A window in a machine's rear wall gives access to a slip ring and a motor, and a turning Ø14 tube passes through it. This part closes the window to the right of the tube, and a fixed cover closes the left. Seen from the machine's front, the window reaches 280 mm to the right of the tube's axis, 155 down and 390 up. The wall has M6 threads at (292.5, -155), (292.5, 390), (12.5, -167.5) and (12.5, 402.5). Other equipment stands about 50 mm behind the wall near the tube, and a machine bed lies 200 mm below the axis. To the right, from 312 mm off the axis, a door's hinge stands 20 mm out from the wall. One person must be able to remove the part with the tube in place. It keeps out dust and hands and carries no other load; 40 a year are needed.

Since the tube stays, the hatch cannot have a closed hole. I end it 0.5 mm right of the tube's axis and cut half of a Ø16 hole in that edge. This leaves 1 mm round the turning tube, and the hatch comes back 25 mm, clear of the hinge and short of the equipment, and then slides away to the right.

It overlaps the window by 25 mm at the right, top and bottom, so it measures 304.5 x 595 mm. The four Ø6.6 holes sit in the middle of that overlap. The lower edge stays 20 mm above the bed.

Flat 3 mm DC01 sheet is enough, laser cut and powder coated. It weighs 0.3045 x 0.595 x 0.003 x 7,850 = 4.3 kg, an easy lift for one person. With no folds it lies flat on the wall.

Hands cannot pass the 1 mm gaps to the fixed cover and round the tube, but dust can pass bare ones, over the window's whole height. So I ask the fixed cover's designer for a strip of firm 3 mm felt, 40 x 545 mm, as long as the window is high, glued to the inside of that cover and centred on the tube's axis. It laps 19.5 mm behind the hatch and closes round the tube with a Ø14 hole, slit to the strip's free edge. As drawn, without that strip, the hatch misses the need to keep out dust, so it must not go into use before the strip is on. The hatch needs no change for it: the felt stays on the fixed cover, and the hatch still comes off to the rear.

The part in build123d (millimetres):

```python
"""Service hatch. It gives the way to the slip ring and the motor; no cable passes through it.

Seen from the machine's front, x runs right and y up from the floor; the tube's axis is at (0, 1120), and the face z = 3 lies on the wall.
"""

import math
from build123d import *

CLEARANCE = {3: 3.4, 4: 4.5, 5: 5.5, 6: 6.6, 8: 9, 10: 11, 12: 13.5, 16: 17.5}
WIRE_Z = 1120
TUBE_D = 14
SHEET = 3
SERVICE_WINDOW, SERVICE_SEAM = (-170, 280, 965, 1510), 1  # left, right, bottom and top; the gap between its two covers, which meet at the tube
LAP = 25
DOWN = (Align.CENTER, Align.CENTER, Align.MAX)


def seats(points, z=0, way=1):
    """Places on the level z that look up, or down."""
    return [Location((x, y, z), (0 if way > 0 else 180, 0, 0)) for x, y in points]


def rounded(*points):
    """A face through corners (x, y) or (x, y, radius)."""
    edges, ends = [], []
    for before, corner, after in zip(points[-1:] + points[:-1], points, points[1:] + points[:1]):
        at = Vector(*corner[:2])
        a, b = (Vector(*before[:2]) - at).normalized(), (Vector(*after[:2]) - at).normalized()
        radius, half = corner[2] if len(corner) > 2 else 0, math.radians(a.get_angle(b)) / 2
        reach = radius / math.tan(half) if radius else 0
        ends.append((at + a * reach, at + b * reach))
        if radius:
            edges.append(Edge.make_three_point_arc(ends[-1][0], at + (a + b).normalized() * (radius / math.sin(half) - radius), ends[-1][1]))
    edges += [Edge.make_line(a[1], b[0]) for a, b in zip(ends, ends[1:] + ends[:1]) if (a[1] - b[0]).length > 1e-6]
    face = Face(Wire.combine(edges)[0])
    return face if face.normal_at().Z > 0 else -face


def panel(x0, x1, y0, y1, radius=0):
    return rounded((x0, y0, radius), (x1, y0, radius), (x1, y1, radius), (x0, y1, radius))


def slab(face, z0, z1, mode=Mode.ADD):
    extrude(Pos(0, 0, z0) * face, amount=z1 - z0, dir=(0, 0, 1), mode=mode)


def bore(places, d, depth, lead=0):
    with Locations(*places):
        Cylinder(d / 2, depth, align=DOWN, mode=Mode.SUBTRACT)
        if lead:
            Cone(d / 2, d / 2 + lead, lead, align=DOWN, mode=Mode.SUBTRACT)


def service_screws(*sides):
    """Of the left (-1) and the right (1) cover."""
    z0, z1 = SERVICE_WINDOW[2:]
    outer = [(SERVICE_WINDOW[side > 0] + side * LAP / 2, z) for side in sides for z in (z0, z1)]
    return outer + [(side * LAP / 2, z) for side in sides for z in (z0 - LAP / 2, z1 + LAP / 2)]


def cover_outline(window):
    x0, x1, z0, z1 = window
    return panel(x0 - LAP, x1 + LAP, z0 - LAP, z1 + LAP, 10)


side = 1

with BuildPart() as cover:
    slab(cover_outline(SERVICE_WINDOW), 0, SHEET)
    split(bisect_by=Plane((side * SERVICE_SEAM / 2, 0, 0), z_dir=(side, 0, 0)))
    bore(seats([(0, WIRE_Z)], SHEET), TUBE_D + 2, SHEET)
    bore(seats(service_screws(side), SHEET), CLEARANCE[6], SHEET)

result = cover.part
```
